- Job: removable lid of a small robot's hull; it also guards the rear wheels and carries turntable and mast.
- Datum: floor under the middle axle; x left, y rearward, z up.
- Hull top: z = 187.7, hatch x ±108, y −305 to 222. M4 nuts stand 2.1 proud: 22 at x ±119, six round the nose, two at (±26, 240), and two for the mast's latch at (0, 240) and (0, 260). Ø4 locating studs at (119, −104) and (−119, 174).
- Turntable housing Ø57 at (0, −192) and pinion boss Ø30 at (80.4, −99.5); a plate underneath centres both. M4 screws hold them, six on a circle of 72 and four on one of 46.
- Round the turntable: M6 stop post at (76.2, −148), Ø8 limit switches at (±9.3, −116.6), encoder below on M3 screws at (−49, −199) and (−49, −185).
- Also on the lid: 22 mm main switch at (−9, −56), its lug toward +x; Ø18 stop button at (74, −54), M4 screws 16 to either side; arm rest, M4 screws at (±34, 152); Ø6.35 antenna sockets at (±120, 258).
- Sockets on the hull's top at (−50, 260) and (−71, 260) stay within reach through a window.
- Rear tyres: Ø184, axle at y = 219, z = 92, x from 160 to 228.
- Mast foot: sits on a 56° slope that starts at y = 298, with M5 screws 12 and 38 down it and two Ø5 pins 21 down it at x ±6.5; 100 N push at z = 433.
- Tail wall at y = 290: M5 threads at x ±86, z = 135, for bracing. Spacers 33 long bridge the gap to the flap, each with a Ø7.5 spigot in the sheet.
- Rain, mud. 30 a year.

One sheet does three jobs: lid, mudguard and flap. That leaves no joint between sheets above the hatch to seal. It is 1.9 mm 5052, which bends without cracking, laser cut and bent three times across the rear.

In front it is 264 wide, enough for the screws at ±119. Behind y = 130 it widens to 480, which covers the tyres by 12 a side and clears their tops by nearly 6. The flap drops to z = 119, and two M5 bolts at z = 135 tie it to the tail wall, so the mast's push doesn't rest on the bends alone.

The sheet must not fight the plate below over centring, so its large holes are 0.3 wider than housing and boss. For the studs there is one round hole of 4.3 and one slot 1 longer, so the lid drops on although hole distances scatter. The lip below the flap turns in to 3 mm from the tyres, which is tight in mud.

CAD program (build123d, mm):

```python
"""Deck."""

from math import cos, radians, sin, tan
from build123d import *

T_THIN = 1.52
T_HULL = 1.9
T_STOUT = 2.28
T_ARM = 3.42
BEND_R = {T_THIN: 1.6, T_HULL: 2, T_STOUT: 2.5, T_ARM: 3.5}
CLEAR = {3: 3.4, 4: 4.5, 5: 5.5, 6: 6.6, 8: 9}
CUT_PLAY = 0.3
DOWEL_D = 4
HULL_TOP = 187.7
SIDE_SCREWS = [(s * 119, y) for s in (1, -1) for y in (-286, -234, -182, -130, -78, -8, 44, 96, 148, 200, 232)]
NOSE_SCREWS = [(s * x, y) for s in (1, -1) for x, y in ((30, -323), (76, -323), (108, -316))]
TAIL_SCREWS = [(26, 240), (-26, 240)]
DECK_SCREWS = SIDE_SCREWS + NOSE_SCREWS + TAIL_SCREWS
LATCH_Y, LATCH_PITCH = 250, 20
LATCH_SCREWS = [(0, LATCH_Y + s * LATCH_PITCH / 2) for s in (-1, 1)]
DECK_NUTS = DECK_SCREWS + LATCH_SCREWS
PILOTS = [(119, -104), (-119, 174)]
DECK_NUT_L = 4
GASKET_GAP = DECK_NUT_L - T_HULL
DECK_Z = HULL_TOP + GASKET_GAP
DECK_TOP = DECK_Z + T_HULL
DECK_X, DECK_FRONT, DECK_R, FENDER_X, FENDER_FRONT, FENDER_R = 132, -334, 30, 240, 130, 18
FLAP_Y, FLAP_ANGLE, FLAP_SLOPE, FLAP_LOW, LIP_ANGLE, LIP, LIP_X = 298, 56, 48, 119, 35, 18, 205
FLAP_REAR, FLAP_KNEE = FLAP_Y + FLAP_SLOPE * cos(radians(FLAP_ANGLE)), DECK_TOP - FLAP_SLOPE * sin(radians(FLAP_ANGLE))
FLAP_BOLTS = [(86, 135), (-86, 135)]
TAIL_SPIGOT_D = 7.5
ANTENNA_X = 120
ANTENNA_Y = 258
SMA_D = 6.35
DECK_WINDOW = (-59, 260)
DECK_WINDOW_SIZE = (38, 24)
SWITCH_AT = (-9, -56)
SWITCH_D = 22
SWITCH_LUG_W = 3
SWITCH_LUG_R = 12.7
STOP_AT = (74, -54)
STOP_D = 18
STOP_HOLES = [(16, 0), (-16, 0)]
REST_Y = 152
REST_SCREWS = [(34, 0), (-34, 0)]
TURRET_Y = -192
SLEW_M = 2.5
SLEW_Z = 80
SLEW_PINION_Z = 18
SLEW_PINION_ANGLE = 49
SLEW_CENTRES = SLEW_M * (SLEW_Z + SLEW_PINION_Z) / 2
PINION_AT = (SLEW_CENTRES * cos(radians(SLEW_PINION_ANGLE)), TURRET_Y + SLEW_CENTRES * sin(radians(SLEW_PINION_ANGLE)))
NECK_D = 57
NECK_PCD = 72
BOSS_PCD = 46
BOSS_SPIGOT_D = 30
DOG_R = 76
STOP_R = 88
POST_ANGLE = 30
LIMIT_ANGLE = 7
LIMIT_D = 8
POST_AT = (STOP_R * cos(radians(POST_ANGLE)), TURRET_Y + STOP_R * sin(radians(POST_ANGLE)))
LIMITS_AT = [(s * DOG_R * sin(radians(LIMIT_ANGLE)), TURRET_Y + DOG_R * cos(radians(LIMIT_ANGLE))) for s in (1, -1)]
SLEW_HEAD_AT, HEAD_SCREW = (-49, TURRET_Y), 7
FOOT_SCREWS = (12, 38)
FOOT_PINS = [(-6.5, 21), (6.5, 21)]
FOOT_PIN_D = 5


def corner(a, b, c, r):
    """Start, middle and end of the arc of radius r that rounds the corner b."""
    u, v = (a - b).normalized(), (c - b).normalized()
    half = radians(u.get_angle(v)) / 2
    return b + u * (r / tan(half)), b + (u + v).normalized() * (r / sin(half) - r), b + v * (r / tan(half))


def outline(points, plane=Plane.XY):
    """A closed face through (x, y) or (x, y, corner radius)."""
    spots = [Vector(*p[:2]) for p in points]
    arcs = [corner(spots[k - 1], spots[k], spots[(k + 1) % len(spots)], p[2]) if len(p) > 2 and p[2] else (spots[k],) for k, p in enumerate(points)]
    edges = []
    for arc, following in zip(arcs, arcs[1:] + arcs[:1]):
        if len(arc) == 3:
            edges.append(Edge.make_three_point_arc(*arc))
        if (following[0] - arc[-1]).length > 1e-6:
            edges.append(Edge.make_line(arc[-1], following[0]))
    face = Face(Wire(edges))
    return plane * (face if face.normal_at().Z > 0 else -face)


def strip(path, t, plane=Plane.XY, radii=None):
    """The section of a bent sheet that lies to the left of path; radii are the inner ones."""
    spots = [Vector(*p) for p in path]
    lefts = [Vector(0, 0, 1).cross(b - a).normalized() for a, b in zip(spots, spots[1:])]
    near, far = [path[0]], [tuple(spots[0] + lefts[0] * t)[:2]]
    for k, (u, v) in enumerate(zip(lefts, lefts[1:])):
        r, turns_left = radii[k] if radii else BEND_R[t], u.cross(v).Z > 0
        across = spots[k + 1] + (u + v) * (t / (1 + u.dot(v)))
        near.append((*path[k + 1], r + t * turns_left))
        far.append((across.X, across.Y, r + t * (not turns_left)))
    return outline([*near, path[-1], tuple(spots[-1] + lefts[-1] * t)[:2], *far[::-1]], plane)


def bolt_circle(pcd, count, start=0, centre=(0, 0)):
    return [(centre[0] + pcd / 2 * cos(radians(start + 360 * k / count)), centre[1] + pcd / 2 * sin(radians(start + 360 * k / count))) for k in range(count)]


def rods(spots, d, start, end, plane=Plane.XY, mode=Mode.ADD):
    """Cylinders at spots of the plane, from start to end along its normal."""
    with Locations(*[plane.location * Pos(x, y, (start + end) / 2) for x, y in spots]):
        Cylinder(d / 2, abs(end - start), mode=mode)


def holes(spots, d, start=-500, end=500, plane=Plane.XY):
    rods(spots, d, start, end, plane, Mode.SUBTRACT)


def key_outline(width, length, plane):
    return rounded((length, width), width / 2, plane=plane)


def rounded(size, r, centre=(0, 0), plane=Plane.XY):
    """A rectangle with round corners."""
    return outline([(centre[0] + x * size[0] / 2, centre[1] + y * size[1] / 2, r) for x, y in ((-1, -1), (1, -1), (1, 1), (-1, 1))], plane)


def slotted(spots, d, travel):
    """Holes along Z, drawn out along Y."""
    for x, y in spots:
        extrude(key_outline(d, d + travel, Plane((x, y, 0), (0, 1, 0), (0, 0, 1))), 500, both=True, mode=Mode.SUBTRACT)


FRONT = Plane((0, 0, 0), (1, 0, 0), (0, -1, 0))  # (x, z), its normal toward the nose
FLAP = Plane((0, FLAP_Y, DECK_TOP), (1, 0, 0), (0, sin(radians(FLAP_ANGLE)), cos(radians(FLAP_ANGLE))))  # y runs down the flap's slope
ANTENNAS = [(ANTENNA_X, ANTENNA_Y), (-ANTENNA_X, ANTENNA_Y)]
NECK_SCREWS, BOSS_SCREWS = bolt_circle(NECK_PCD, 6, 30, (0, TURRET_Y)), bolt_circle(BOSS_PCD, 4, 45, PINION_AT)


def shifted(spots, by):
    return [(x + by[0], y + by[1]) for x, y in spots]


STOP_SCREWS = shifted(STOP_HOLES, STOP_AT)
SLEW_HEAD_SCREWS = shifted([(0, -HEAD_SCREW), (0, HEAD_SCREW)], SLEW_HEAD_AT)

lip = (FLAP_REAR - LIP * sin(radians(LIP_ANGLE)), FLAP_LOW - LIP * cos(radians(LIP_ANGLE)))
half = [(DECK_X, DECK_FRONT, DECK_R), (DECK_X, FENDER_FRONT, 3), (FENDER_X, FENDER_FRONT, FENDER_R), (FENDER_X, FLAP_REAR + 1, 0)]
with BuildPart() as p:
    extrude(strip([lip, (FLAP_REAR, FLAP_LOW), (FLAP_REAR, FLAP_KNEE), (FLAP_Y, DECK_TOP), (DECK_FRONT, DECK_TOP)], T_HULL, Plane.YZ), FENDER_X, both=True)
    extrude(outline(half + [(-x, y, r) for x, y, r in half[::-1]]), DECK_TOP + 1, mode=Mode.INTERSECT)
    for s in (1, -1):
        cut = [(s * (FENDER_X + 1), FLAP_KNEE - 9), (s * FENDER_X, FLAP_KNEE - 9), (s * LIP_X, FLAP_LOW + 5), (s * LIP_X, 0), (s * (FENDER_X + 1), 0)]
        extrude(outline(cut, FRONT.offset(-FLAP_REAR - 1)), LIP + 2, dir=(0, -1, 0), mode=Mode.SUBTRACT)
    holes([*DECK_NUTS, *NECK_SCREWS, *BOSS_SCREWS, *STOP_SCREWS, *shifted(REST_SCREWS, (0, REST_Y))], CLEAR[4])
    holes(PILOTS[:1], DOWEL_D + CUT_PLAY)
    slotted(PILOTS[1:], DOWEL_D + CUT_PLAY, 1)
    holes([(0, TURRET_Y)], NECK_D + CUT_PLAY)
    holes([PINION_AT], BOSS_SPIGOT_D + CUT_PLAY)
    holes([POST_AT], CLEAR[6])
    holes(LIMITS_AT, LIMIT_D + 0.4)
    holes(SLEW_HEAD_SCREWS, CLEAR[3])
    holes([STOP_AT], STOP_D + 1)
    holes([SWITCH_AT], SWITCH_D + CUT_PLAY)
    extrude(key_outline(SWITCH_LUG_W + CUT_PLAY, 2 * SWITCH_LUG_W, Plane((SWITCH_AT[0] + SWITCH_LUG_R + CUT_PLAY - SWITCH_LUG_W, SWITCH_AT[1], DECK_Z))), T_HULL, mode=Mode.SUBTRACT)
    extrude(rounded(DECK_WINDOW_SIZE, 2, DECK_WINDOW, Plane.XY.offset(DECK_Z)), T_HULL, mode=Mode.SUBTRACT)
    holes(ANTENNAS, SMA_D + CUT_PLAY)
    holes([(0, s) for s in FOOT_SCREWS], CLEAR[5], -5, 1, FLAP)
    holes(FOOT_PINS, FOOT_PIN_D + CUT_PLAY, -5, 1, FLAP)
    holes(FLAP_BOLTS, TAIL_SPIGOT_D + CUT_PLAY, plane=FRONT)

result = p.part
```
